A removable hood covers the front of a remote-control mower, between side walls 594 mm apart. With y measured rearward from the nose and z from the ground, it must meet the walls' top edge at y 405, z 570. Under it an engine rises with the cutting deck: at full lift its starter reaches z 556 at y 362, and its shroud z 518 at y 217. Two lamps of 132 × 74 mm sit on the upright nose, at x ±155, z 364. Each has M5 threads 40 mm to either side of its middle and a lead whose plug is 15 mm across. Ribs for the fixing screws are welded under the side edges. A 1 mm backing sheet, 444 mm wide, is spot welded under the curved top from y 20 to y 338. It is handled often and stands in rain and sun; 600 a year.

The lifted engine sets the height. A curve of 800 mm radius runs from the nose to the walls' top edge and passes about 9 mm above the starter. One constant radius can be rolled in a single setting.

I use 2 mm S235, painted against rust. The sheet is 593.2 mm wide, so it has 0.4 mm on each side between the walls. It is cut flat, the top is rolled, and the front is folded down last with a 2 mm inner radius. That gives an upright face 138 mm high, down to z 300, which takes both lamps flat.

Each lamp has two 5.5 mm screw holes and an 18 mm hole that lets the 15 mm plug through, so a lamp can be changed without cutting its lead.

Ten shaped openings are cut in the curved top. The backing sheet closes them all from below, so the hood must not be used without it: hands could reach the engine. All edges are brushed back 0.35 mm on both faces, because people lift the hood by them.

CAD program (build123d, mm):

```python
"""Hood. The nose is at y = -441 here, so y is 441 less than in the brief; z is from the ground."""

import math
from build123d import *

SIDES = (1, -1)  # left, right
CLEAR = {3: 3.4, 4: 4.5, 5: 5.5, 6: 6.6, 8: 9, 10: 11, 12: 13}  # clearance holes
SHEET_EDGE = 0.35  # cut edges of pieces too large for the tumbler are brushed back so far, in the flat
HALF = 300
NOSE = -441
SIDE_T = 3
INSIDE = HALF - SIDE_T
HOOD_T, HOOD_BEND, HOOD_FOOT, BROW = 2, 2, 300, 438
HOOD_R, HOOD_FRONT, HOOD_REAR = 800, 33, 3  # its radius, and its slope at each end
HOOD_LEAD, HOOD_RUN = 8, 4  # flats before and after the curve
HOOD_CY = NOSE + HOOD_LEAD * math.cos(math.radians(HOOD_FRONT)) + HOOD_R * math.sin(math.radians(HOOD_FRONT))
HOOD_CZ = BROW + HOOD_LEAD * math.sin(math.radians(HOOD_FRONT)) - HOOD_R * math.cos(math.radians(HOOD_FRONT))
HOOD_PLAY = 0.4
LAMP_X = 155
LAMP_Z = 364
LAMP_SCREWS, LAMP_LEAD_HOLE = 80, 18  # the lead's M12 plug passes through this hole


class Via(tuple):
    """A point that the edge between two corners bulges through."""


def outline(*points):
    """A face from corners (u, v), or (u, v, radius) where they are rounded."""
    edges = []
    for k, p in enumerate(points):
        q, r = points[(k + 1) % len(points)], points[(k + 2) % len(points)]
        if not isinstance(p, Via):
            edges.append(Edge.make_three_point_arc(p[:2], tuple(q), r[:2]) if isinstance(q, Via) else Edge.make_line(p[:2], q[:2]))
    face = Face(Wire(edges))
    for p in points:
        if len(p) > 2:
            face = face.fillet_2d(p[2], [face.vertices().sort_by_distance((*p[:2], 0))[0]])
    return face if face.normal_at().Z > 0 else -face


def folded(t, *points):
    """The section of a folded sheet. The points run along one face with the metal on their left; a bend is (u, v, inner radius)."""
    at = [Vector(*p[:2]) for p in points]
    ways = [(b - a).normalized() for a, b in zip(at, at[1:])]
    near, far = [], []
    for p, here, a, b in zip(points, at, [ways[0], *ways], [*ways, ways[-1]]):
        there = here + (a + b).rotate(Axis.Z, 90) * (t / (1 + a.dot(b)))
        radii = ((), ()) if len(p) < 3 else ((p[2] + t,), (p[2],)) if a.cross(b).Z > 0 else ((p[2],), (p[2] + t,))
        near.append((here.X, here.Y, *radii[0]))
        far.append((there.X, there.Y, *radii[1]))
    return outline(*near, *far[::-1])


def break_edges(builder, size):
    """Chamfers the rims of a sheet piece: where its two faces, followed round the bends, meet the cut. Size 0 leaves it as the laser does."""
    if not size:
        return
    faces, owners, square = builder.faces().sort_by(SortBy.AREA), {}, []
    for face in faces:
        for edge in face.edges():
            owners.setdefault(edge, []).append(face)
    skin = [face for face in faces if face.area > faces[-1].area / 2]
    for face in skin:
        for edge in face.edges():
            a, b = (owner.normal_at(edge @ 0.5) for owner in owners[edge])
            if a.get_angle(b) > 1:
                square.append(edge)
            else:
                skin += [owner for owner in owners[edge] if owner not in skin]
    chamfer(square, size)


def polar(r, angle, about=(0, 0)):
    return about[0] + r * math.cos(math.radians(angle)), about[1] + r * math.sin(math.radians(angle))


def on_hood(angle, under=0):
    """(y, z) of the hood where it slopes by that angle, so far under its outer face."""
    return polar(HOOD_R - under, 90 + angle, (HOOD_CY, HOOD_CZ))


HOOD_KNEE = polar(HOOD_LEAD + HOOD_R * math.tan(math.radians(HOOD_FRONT - HOOD_REAR) / 2), HOOD_FRONT, (NOSE, BROW))
HOOD_END = polar(HOOD_RUN, HOOD_REAR, on_hood(HOOD_REAR))
HOOD_OPENINGS = [  # the hood's slope at each; its corners across and up the slope; whether it has a mirror image
    (29.7, [(-138, -22, 2), (138, -22, 2), Via((0, 22))], False),
    (25.1, [(107, -41, 10), (170, -41, 12), Via((193, -4)), (202, 41, 10), (107, 41, 14)], True),
    (18.1, [(-78, -19, 14), (78, -19, 14), (110, 19, 5), (-110, 19, 5)], False),
    (18.1, [(118, -19, 4), (209, -19, 8), (209, 19, 12), (158, 19, 12)], True),
    (14, [(115, -18, 9), (209, -18, 9), (209, 18, 9), (115, 18, 9)], True),
    (9.9, [(115, -18, 9), (209, -18, 9), (209, 18, 9), (115, 18, 9)], True),
]
brushed = SHEET_EDGE

with BuildPart() as hood:
    with BuildSketch(Plane.YZ):
        add(folded(HOOD_T, HOOD_END, (*HOOD_KNEE, HOOD_R - HOOD_T), (NOSE, BROW, HOOD_BEND), (NOSE, HOOD_FOOT)))
    extrude(amount=INSIDE - HOOD_PLAY, both=True)
    for angle, corners, paired in HOOD_OPENINGS:
        with BuildSketch(Plane((0, *on_hood(angle)), (1, 0, 0), (0, *polar(1, 90 + angle)))):
            add(outline(*corners))
            if paired:
                mirror(about=Plane.YZ)
        extrude(amount=3 * HOOD_T, both=True, mode=Mode.SUBTRACT)
    with BuildSketch(Plane.XZ.offset(-NOSE)):
        with Locations(*((s * LAMP_X, LAMP_Z) for s in SIDES)):
            Circle(LAMP_LEAD_HOLE / 2)
            with GridLocations(LAMP_SCREWS, 0, 2, 1):
                Circle(CLEAR[5] / 2)
    extrude(amount=-HOOD_T, mode=Mode.SUBTRACT)
    break_edges(hood, brushed)

result = hood.part
```
